A 0.6 mm braided polymer tendon leaves the back of a robotic fingertip's aluminium end link, and is knotted there. The knot, about 2 mm across, would chafe and pull into the soft metal, so it needs a seat of its own.

- The link has a drilled pocket of 2.1 mm diameter, 0.9 mm deep on its axis, which ends in a drill point of 118 degrees. The axis leans 37 degrees from square to the surface. A 0.8 mm hole leads the tendon in from below, on the same axis.
- The tendon pulls with up to 180 N; the knot is set once with 200 N.
- The seat must centre the knot and not cut the braid.
- It should stand less than 1 mm out of the link, and is used again when a tendon is changed.
- 150 a year are needed.

I turn this seat from 303 stainless bar: a ring 2 mm in diameter and 1 mm long, which drops into the pocket with 0.05 mm of room all round and stands 0.1 mm out on its axis, and under 0.9 mm at one edge, because the pocket slants. Its lower edge rests in the drill's cone, which centres it.

The mouth is a 90 degree cone, 1.6 mm wide at the top. The knot draws down into it and is squeezed from all sides, not hung on an edge. The cone narrows to a 0.7 mm bore, just over the tendon and well under the knot. Below the cone, 0.55 mm of the length stays at full wall: a ring of 2.76 mm², so setting the knot with 200 N puts 72 MPa on it.

Tumbling with steel pins of 0.3 mm, which pass through the bore, takes the burrs off both its ends; they would otherwise cut the braid, and coarser media do not reach the throat. Nothing holds the sleeve but the tendon, so it lifts out with the old knot.

The part in CadQuery (millimetres):

```python
"""Tendon sleeve. The knot's seat, with a mouth of 90 degrees; z = 0 at its lower end, in the link's pocket."""

import cadquery as cq

KNOT_BORE = 0.7
SLEEVE_D = 2
SLEEVE_L = 1
SLEEVE_MOUTH = 1.6

result = (
    cq.Workplane("XY")
    .circle(SLEEVE_D / 2)
    .extrude(SLEEVE_L)
    .faces(">Z")
    .workplane()
    .cskHole(KNOT_BORE, SLEEVE_MOUTH, 90)
)
```
